- Turns two cranks together, one at each end, to lift and tip a robot's tray.
- Datum: middle of the shaft; positions along it.
- Bearings, 12 mm bore: from 61 to 69, which locates the shaft, and from −96 to −88, where it must slide.
- Drive gear, 12.02 bore, on a 4 × 14 key, from 69 to 83. The keyway lies square to the cross pins, which times the gear to the cranks.
- A gear on a 12.02 bush turns freely on it from 89.5 to 104.5.
- Cranks, 12.02 bore, from 108 to 118 at both ends, each fixed by a 4 mm cross pin. They must stay parallel.
- A 6 mm stop pin crosses it at −82, square to the cross pins.
- 25 N m peak, both ways, through millions of swings.
- 500 a year.

At worst the whole peak torque passes through one 12 mm end, weakened by a 4 mm cross hole. There the polar modulus is π × 12³ / 16 − 4 × 12² / 6 = 243 mm³, so 25 N m gives about 100 MPa before any notch effect. That calls for heat-treated 42CrMo4. The shaft is turned from bright bar, keyed and cross drilled, then ground at both ends and blackened.

Between the bearings it is 16 mm thick. With half the torque going to the far crank, that stretch twists about 0.2°; at 12 mm it would be 0.65°, enough to skew the tray.

The step at 61 seats the locating bearing, whose journal is ground to 12.006 for a press fit. The other step, at −87.5, leaves 0.5 mm to its bearing, and the journal there is 11.99, so the shaft can float. Both crank holes run the same way, which keeps the cranks parallel. Length over all is 236 mm, flush with the cranks.

The model, in build123d:

```python
"""Crank shaft."""

from math import cos, radians, sin
from build123d import *

PRESS = 0.02  # tight seats of bearings and dowels are this much under size
SLIDE, K5 = 0.01, 0.006  # a bearing ring's play where it slides, and its shaft's oversize where it is pressed on
MOTOR_FACE = 71
END_FACE = 98
BLOCK_T = 10
REDUCER_FACE, END_BACK = MOTOR_FACE - BLOCK_T, END_FACE - BLOCK_T
TILT_BEARING = (12, 28, 8)  # 6001
CRANK_Z = (108, 118)
CROSS_PIN = 4
STOP_PIN_D = 6
STOP_PIN_Z = END_BACK - 6
DRIVE_KEY_Z = 76.1
SLIDING = TILT_BEARING[0] - SLIDE
CRANK_SHAFT_STEPS = (-CRANK_Z[1], (SLIDING, 0.5 - END_BACK), (16, REDUCER_FACE), (TILT_BEARING[0] + K5, REDUCER_FACE + TILT_BEARING[2]), (SLIDING, CRANK_Z[1]))
PITCH = {2: 0.4, 3: 0.5, 4: 0.7, 5: 0.8, 6: 1, 8: 1.25}


def polar(r, angle):
    return r * cos(radians(angle)), r * sin(radians(angle))


def half_section(*points, plane=Plane.XZ):
    """A closed outline of (radius, height) points, to be revolved."""
    with BuildSketch(plane) as section:
        Polygon(*points, align=None)
    return section.sketch


def stepped(steps, edge=0.5, inside=False):
    """The (radius, z) outline of a stepped shaft or bore, with a lead-in on every edge that stands out."""
    z, *rest = steps
    way, points = (1 if inside else -1), []
    for k, (d, end) in enumerate(rest):
        drops = [way * (rest[j][0] - d) / 2 if 0 <= j < len(rest) else 9 for j in (k - 1, k + 1)]
        first, last = (min(edge, 0.5 * drop) if drop > 0 else 0 for drop in drops)
        points += [(d / 2 + way * first, z), (d / 2, z + first)] if first else [(d / 2, z)]
        points += [(d / 2, end - last), (d / 2 + way * last, end)] if last else [(d / 2, end)]
        z = end
    return points


def turned(steps, bore=None, edge=0.5):
    """Half section of a turned piece; the bore is one diameter or steps of its own."""
    low, high = steps[0], steps[-1][1]
    if isinstance(bore, (int, float)):
        bore = (low, (bore, high))
    return half_section(*stepped(steps, edge), *(stepped(bore, edge, True)[::-1] if bore else [(0, high), (0, low)]))


def hole_at(at, way, d, depth, sink=0.0, point=True):
    """A drilled or tapped hole from a point along a direction, with its countersink and the drill's point."""
    mouth = [(sink / 2, 0), (d / 2, (sink - d) / 2)] if sink else [(d / 2, 0)]
    tap_drill = d - PITCH.get(d, 0) if point == "tapped" else d
    end = [(d / 2, depth), (0, depth)]
    if point == "tapped":
        end = [(d / 2, depth), (tap_drill / 2, depth), (tap_drill / 2, depth + 3 * PITCH[d]), (0, depth + 3 * PITCH[d] + 0.3 * tap_drill)]
    elif point:
        end = [(d / 2, depth), (0, depth + 0.3 * d)]
    return Plane(origin=at, z_dir=way).location * Solid.revolve(Face(Wire.make_polygon([(r, 0, z) for r, z in [(0, 0), *mouth, *end]])), 360, Axis.Z)


def facing(r, angle, z, lean=0):
    """A plane on a round wall: z outward, x level, y upward."""
    return Plane(origin=(*polar(r, angle), z), x_dir=(*polar(1, angle + 90), 0), z_dir=(*polar(cos(radians(lean)), angle), sin(radians(lean))))


def key_seat(z, radius, width, length, deep):
    """A keyway on the +x side of a shaft."""
    with BuildPart() as seat:
        with BuildSketch(facing(radius - deep, 0, z)):
            SlotOverall(length, width, rotation=90)
        extrude(amount=deep + 1)
    return seat.part


DRIVE_KEY = (4, 14, 2.5)
CRANK_MID = sum(CRANK_Z) / 2
CROSS_HOLES = [((0, -10, -CRANK_MID), (0, 1, 0), CROSS_PIN), ((0, -10, CRANK_MID), (0, 1, 0), CROSS_PIN), ((-10, 0, -STOP_PIN_Z), (1, 0, 0), STOP_PIN_D - PRESS)]

with BuildPart() as shaft:
    revolve(turned(CRANK_SHAFT_STEPS), Axis.Z)
    add([key_seat(DRIVE_KEY_Z, TILT_BEARING[0] / 2, *DRIVE_KEY), *[hole_at(*hole, 20, point=False) for hole in CROSS_HOLES]], mode=Mode.SUBTRACT)

result = shaft.part
```
